- Outer cover for the sides and rear roof of a benchtop instrument, lowered over the wired chassis and removable for service.
- Datum: x from the centre, y back from the bulkhead, z up from the bench.
- Outside: 203 mm wide, 18 mm roof corners; roof line at z 492 at y 0, falling 2.3° to the back.
- Floor: top at z 19, 4.5 mm holes at x ±90, y 35, 160 and 285.
- Rear panel: 199 mm wide, outer face at y 378, with air slots.
- A plastic hood fills the upper front. Its edge runs back at z 170 to y 213, turns up with a 25 mm radius and crosses the roof at y 242. A tongue on it bonds under the cover.
- In the way while lowering, on the right: screw heads out to x 81.3, stud ends at y 10, an earth stud at y 355.
- A bag holder's four studs, 5.5 mm thick at the root, pass the left wall at y 55 and 135, z 72.5 and 116.5.
- Mains and 600 V inside. An earth lead runs from the chassis to an M4x12 weld stud inside the cover's right wall, at y 330, z 45.
- Spilt liquid, 70% ethanol; 100 a year.

Liquid may land on the roof, so roof and sides are one sheet without a seam. It is 1.52 mm steel, laser-cut, bent and powder-coated.

- **Roof.** It continues the hood's slope and ends at y 383, 5 mm past the rear panel, so that drips fall behind the air slots.
- **Hood opening.** The edge keeps 0.4 mm from the hood all along the seam. The hood's tongue, bonded underneath, then joins the two side walls in front, where the sheet has no roof of its own.
- **Flanges.** The lower edges turn 18 mm inward and stand on the floor, with three clinch nuts each for screws from below. They reach in to x 83.5, which passes the screw heads by 2.2 mm. They run from y 14 to 305, so they also miss the stud ends at y 10 and the earth stud at y 355.
- **Reliefs.** A 2 mm notch at each flange end keeps the bend from tearing the wall.
- **Holder holes.** They are 6 mm wide, which leaves 0.25 mm round the studs' roots.
- **Earth.** Paint can insulate the cover from the floor, so the earth lead has its own stud. It is welded on before powder-coating, and its thread is masked. It needs no hole, so the program doesn't show it. Its end at x 88 passes the screw heads by 6.7 mm.

CAD program (FreeCAD, mm):

```python
"""Cover."""

from math import radians, tan

import FreeCAD as App
import Part
from FreeCAD import Vector


def grid(dx, dy, x=0, y=0):
    """The four corners of a dx by dy pattern about x, y."""
    return [(x + i * dx / 2, y + j * dy / 2) for j in (-1, 1) for i in (-1, 1)]


HALF, BOTTOM, SEAM, TOP, DEPTH, CORNER, ROOF_FALL, GAP = 101.5, 19, 170, 492, 383, 18, 2.3, 0.4
ROOF = App.Placement(Vector(0, 0, TOP), App.Rotation(Vector(1, 0, 0), 90 - ROOF_FALL))
SKIN, FLANGE, FLANGE_SPAN = 1.52, 18, (14, 305)
HOOD_LENGTH = 242
HOOD_LEAN = 5.5
HOOD_R = 25
HOLDER_Y = 95
HOLDER_Z = 94.5
HOLDER_STUDS = grid(80, 44, HOLDER_Y, HOLDER_Z)
COVER_SCREWS = [(x, y) for x in (-90, 90) for y in (35, 160, 285)]
CLINCH_HOLE = {3: 4.2, 4: 5.4}


def bent_line(points, inset, radius):
    """The edges of a line with square left turns, inset to its left; radius is that of the line without inset."""
    points = [Vector(x, y, 0) for x, y in points]
    ways = [(b - a).normalize() for a, b in zip(points, points[1:])]
    start = points[0] + Vector(-ways[0].y, ways[0].x, 0) * inset
    end = points[-1] + Vector(-ways[-1].y, ways[-1].x, 0) * inset
    r = radius - inset
    edges = []
    for corner, way, turned in zip(points[1:-1], ways, ways[1:]):
        centre = corner + (turned - way) * radius
        first = centre - turned * r
        middle = centre + (way - turned).normalize() * r
        last = centre + way * r
        edges.append(Part.LineSegment(start, first).toShape())
        edges.append(Part.Arc(first, middle, last).toShape())
        start = last
    edges.append(Part.LineSegment(start, end).toShape())
    return edges


def bent(points, t, radius):
    """The section of a sheet whose outside runs through points, turning left, with this outside radius."""
    outside = bent_line(points, 0, radius)
    inside = bent_line(points, t, radius)
    first, last = [
        Part.LineSegment(outside[i].Vertexes[i].Point, inside[i].Vertexes[i].Point).toShape()
        for i in (0, -1)
    ]
    return Part.Face(Part.Wire(outside + [last] + inside[::-1] + [first]))


def arch(t):
    """Sides and roof, t thick, longer than the case."""
    section = bent([(HALF, -TOP), (HALF, 0), (-HALF, 0), (-HALF, -TOP)], t, CORNER)
    shell = section.extrude(Vector(0, 0, DEPTH + 60))
    shell.Placement = ROOF * App.Placement(Vector(0, 0, -DEPTH - 30), App.Rotation())
    return shell


def hood_side(grow):
    """What the hood takes of the case, seen from the side."""
    above, knee = (ROOF.multVec(Vector(0, v, -HOOD_LENGTH - grow)) for v in (10, -CORNER))
    heel = knee.y - (knee.z - SEAM + grow) * tan(radians(HOOD_LEAN))
    side = [(-grow, SEAM - grow), (heel, SEAM - grow), (knee.y, knee.z), (above.y, above.z), (-grow, TOP + 10)]
    outline = Part.makePolygon([Vector(-HALF - 1, y, z) for y, z in side + side[:1]])
    room = Part.Face(outline).extrude(Vector(2 * HALF + 2, 0, 0))
    heel_edges = [
        e for e in room.Edges
        if abs(e.CenterOfMass.y - heel) < 0.01 and abs(e.CenterOfMass.z - (SEAM - grow)) < 0.01
    ]
    return room.makeFillet(HOOD_R + grow, heel_edges)


def across(y, length, height):
    """A block over the whole width, up from the bottom."""
    return Part.makeBox(2 * HALF + 2, length, height, Vector(-HALF - 1, y, BOTTOM))


span = FLANGE_SPAN[1] - FLANGE_SPAN[0]

cover = arch(SKIN).common(across(GAP, DEPTH - GAP, TOP))
cover = cover.cut(across(FLANGE_SPAN[0], span, 2 * SKIN))
for y in (FLANGE_SPAN[0] - 2, FLANGE_SPAN[1]):  # bend reliefs
    cover = cover.cut(across(y, 2, 4.5))
cover = cover.cut(hood_side(GAP))

# flanges that stand on the floor
flange = bent([(HALF - FLANGE, BOTTOM), (HALF, BOTTOM), (HALF, BOTTOM + 10)], SKIN, 2 * SKIN)
flange = flange.extrude(Vector(0, 0, span))
flanges = [flange, flange.mirror(Vector(0, 0, 0), Vector(1, 0, 0))]
for flange in flanges:
    flange.Placement = App.Placement(Vector(0, FLANGE_SPAN[1], 0), App.Rotation(Vector(1, 0, 0), 90))
cover = cover.multiFuse(flanges).removeSplitter()

holes = [Part.makeCylinder(CLINCH_HOLE[4] / 2, 6, Vector(x, y, BOTTOM - 3)) for x, y in COVER_SCREWS]
holes += [Part.makeCylinder(3, 6, Vector(-HALF - 3, y, z), Vector(1, 0, 0)) for y, z in HOLDER_STUDS]
cover = cover.cut(holes)

result = cover
Part.show(result)
```
